- Barrel of the hand pump on a hydraulic jack; maximum pressure 335 bar.
- Datum: the faced port it sits on, M20 × 1.5 to ISO 6149, tapped 13 mm deep. Oil comes and goes through the well below.
- A 13 mm plunger slides in it. The plunger's foot moves from 3.1 to 18.1 mm above the face, and the barrel must stop it at the bottom. Its seal sits 3 to 7 mm above its foot, whose edge has a 0.8 mm chamfer.
- A collar, 26 mm bore and 14.4 high, lies on the face round the barrel. It must swivel freely but not lift: the pump's lever pulls it up with 4.3 kN, 25 mm off the axis.
- The lever comes down to 36.5 mm above the face.
- Needed: 1,500 a year.

One turned piece seals the port, guides the plunger and holds the collar down. It starts as 28.6 mm hexagon bar, so the flange over the collar is also the spanner's grip. The journal below is 25.9 mm across and 14.9 high, which gives the collar 0.5 mm of play.

The collar's pull makes 4.3 kN × 25 mm = 107 Nm. The barrel's shoulder is drawn down steel on steel with 90 Nm, a clamping force of about 22 kN, so the shoulder takes the moment. If the 17.8 mm neck of the stud had to take it alone, it would see 107 Nm / 552 mm³ = 194 MPa, besides about 95 from the clamping, hence 42CrMo4.

The bore's floor is 3.1 mm above the port face and stops the plunger; a 4 mm hole leads down through the stud. The top ends at 35 mm, below the lever. The wall there is 2.5 mm and bears 107 MPa at 335 bar. A small lead-in at the mouth protects the plunger's seal.

The part in CadQuery (millimetres):

```python
"""Pump barrel. z = 0 is the stud's foot, 11.5 mm below the port's face. BARREL_TOP and the sizes in _Z are heights above the floor under the jack."""

from math import asin, cos, radians, sin
import cadquery as cq

NECK_Z = 58
PLUNGER_D, PLUNGER_Z, BARREL_Z, BARREL_TOP, BARREL_D, BARREL_HEX, BARREL_CORNERS = 13, 62, 46.5, 93, 18, 28.575, 31
BARREL_M = 20
BARREL_PORT = 4
COLLAR_PLAY = 0.5
COLLAR_BORE = 26
COLLAR_H = 14.4
PIN_Z = 105.5
PIN_SPACING = 25
PRESS, RAISE = -2, 35  # the lever's angles in degrees, pressed right down and fully raised
LOW_PIN_Z = NECK_Z + COLLAR_H / 2
LINK_L = PIN_Z - LOW_PIN_Z
BARREL_L = BARREL_TOP - BARREL_Z
LINK_TILT = {angle: asin(PIN_SPACING * (1 - cos(radians(angle))) / LINK_L) for angle in (PRESS, RAISE)}  # toward the pump
BARREL_FLOOR = PLUNGER_Z + PIN_SPACING * sin(radians(PRESS)) - LINK_L * (1 - cos(LINK_TILT[PRESS])) - BARREL_Z  # stops the pressed plunger


def end(d, z, chamfer, way=1):
    """The two corners of a chamfered end at z; way is 1 at a piece's top and -1 at its foot."""
    return [(d, z - way * chamfer), (d - 2 * chamfer, z)][::way]


BARREL_SEAT, BARREL_FLANGE = NECK_Z - BARREL_Z, NECK_Z + COLLAR_H + COLLAR_PLAY - BARREL_Z
BARREL = [*end(BARREL_M, 0, 1, -1), (BARREL_M, BARREL_SEAT), (COLLAR_BORE - 0.1, BARREL_SEAT), (COLLAR_BORE - 0.1, BARREL_FLANGE), (BARREL_CORNERS, BARREL_FLANGE),
          (BARREL_CORNERS, BARREL_FLANGE + 3.5), (BARREL_D, BARREL_FLANGE + 3.5), *end(BARREL_D, BARREL_L, 0.3)]
BARREL_RELIEF, BARREL_LEAD = (BARREL_M - 2.2, BARREL_SEAT - 3.15, 3.15), 0.6
BARREL_BORE = [(BARREL_PORT, 0), (BARREL_PORT, BARREL_FLOOR), (PLUNGER_D - 0.3, BARREL_FLOOR), (PLUNGER_D - 0.3, BARREL_FLOOR + 0.5), (PLUNGER_D, BARREL_FLOOR + 0.5),
               (PLUNGER_D, BARREL_L - 2 * BARREL_LEAD), (PLUNGER_D + 2 * BARREL_LEAD, BARREL_L)]


def turned(outline):
    points = [(0, outline[0][1]), *[(d / 2, z) for d, z in outline], (0, outline[-1][1])]
    return cq.Workplane("XZ").polyline(points).close().revolve(360, (0, 0), (0, 1))


def groove(d, z, width):
    return cq.Workplane("XY", origin=(0, 0, z)).circle(50).circle(d / 2).extrude(width)


result = (
    cq.Workplane("XY")
    .polygon(6, BARREL_HEX / cos(radians(30)))
    .extrude(BARREL_L)
    .intersect(turned(BARREL))
    .cut(groove(*BARREL_RELIEF))
    .cut(turned(BARREL_BORE))
)
```
